This nut holds a pipette's removable head to its handle, yet lets the head swivel. Heights are in mm below the handle's shoulder, on which the nut tightens.
- Handle: male M13 x 1 thread from 0 to 6. The housing round it has a 16.3 hole, down to 5.
- Neck tube of the head: 9.2 across, with an 11.5 flange that turns on the nut. The flange's underside must sit at 8.65.
- Grip sleeve round the nut: bore 15.9, with six inward splines, 1.6 wide, tips on a 14.4 circle. At rest they run from 5.4 to 12.8, where the sleeve has a floor. The sleeve slides 6 down to strip tips and must never leave the nut.
- Tightened by hand through the sleeve, 300 N mm.
- The neck pulls with up to 50 N.
- Autoclaved with the head, 121 °C for 20 minutes.
- 10,000 a year.

Steam at 121 °C and a fine thread under load point to PEI, which stays stiff at that temperature. The nut is moulded on a core that unscrews. The thread runs right down to the lip, so there is no undercut behind it.

The lip carries the neck's flange at 8.65 mm. Its 9.5 mm bore clears the tube by 0.15 mm a side and leaves 1 mm of overlap under the flange. At 1.5 mm thick it is lightly loaded: 50 N x 0.7 mm over 14 mm³ bends its root with 2.5 MPa.

Below the lip I continue the nut as a skirt, to 12.5 mm. When the sleeve is 6 mm down, its splines begin at 11.4 mm, so 1.1 mm is still engaged. A nut that ended under the lip, at 10.15 mm, would let them go.

The outside is 15.8 mm, to pass the housing and fit the sleeve. Six grooves, 1.9 mm wide, take the splines with play, so that the sleeve slides freely. At 300 N mm each spline carries about 7 N.

The part in build123d (millimetres):

```python
"""Coupling nut. The neck sleeve slides in its splines, and is its grip.

y runs up the pipette's axis. The handle's shoulder is at y = 5 (NUT_TOP), so a point at y lies 5 - y below it.
"""

from build123d import *

DRAFT = 0.6
NECK_D = 9.2
THREAD_D = 13
NUT_D = 15.8
NUT_TOP = 5
NUT_LIP_Y = -3.65
NUT_FOOT = -7.5
SPLINES, SPLINE_WIDTH, SPLINE_R = 6, 1.6, 7.2
SLEEVE_TOP = -0.4


def across(y):
    """The plane square to the pipette's axis at y, facing up, toward the handle."""
    return Plane((0, y, 0), x_dir=(1, 0, 0), z_dir=(0, 1, 0))


def turned(*profile):
    """The solid of a profile of (radius, y) about the pipette's axis."""
    with BuildPart() as part:
        with BuildSketch():
            Polygon(*profile, align=None)
        revolve(axis=Axis.Y)
    return part.part


lip, skirt = NUT_LIP_Y - 1.5, THREAD_D / 2 - 0.5
with BuildPart() as part:
    add(turned((skirt, NUT_FOOT), (NUT_D / 2 - 0.12, NUT_FOOT), (NUT_D / 2, NUT_TOP), (THREAD_D / 2, NUT_TOP),
               (THREAD_D / 2, NUT_LIP_Y), (NECK_D / 2 + 0.15, NUT_LIP_Y), (NECK_D / 2 + 0.15, lip), (skirt - 0.05, lip)))
    with BuildSketch(across(NUT_FOOT)), PolarLocations(SPLINE_R - 0.15, SPLINES):
        Rectangle(2, SPLINE_WIDTH + 0.3, align=(Align.MIN, Align.CENTER))
    extrude(amount=SLEEVE_TOP + 0.2 - NUT_FOOT, taper=DRAFT, mode=Mode.SUBTRACT)

result = part.part
```
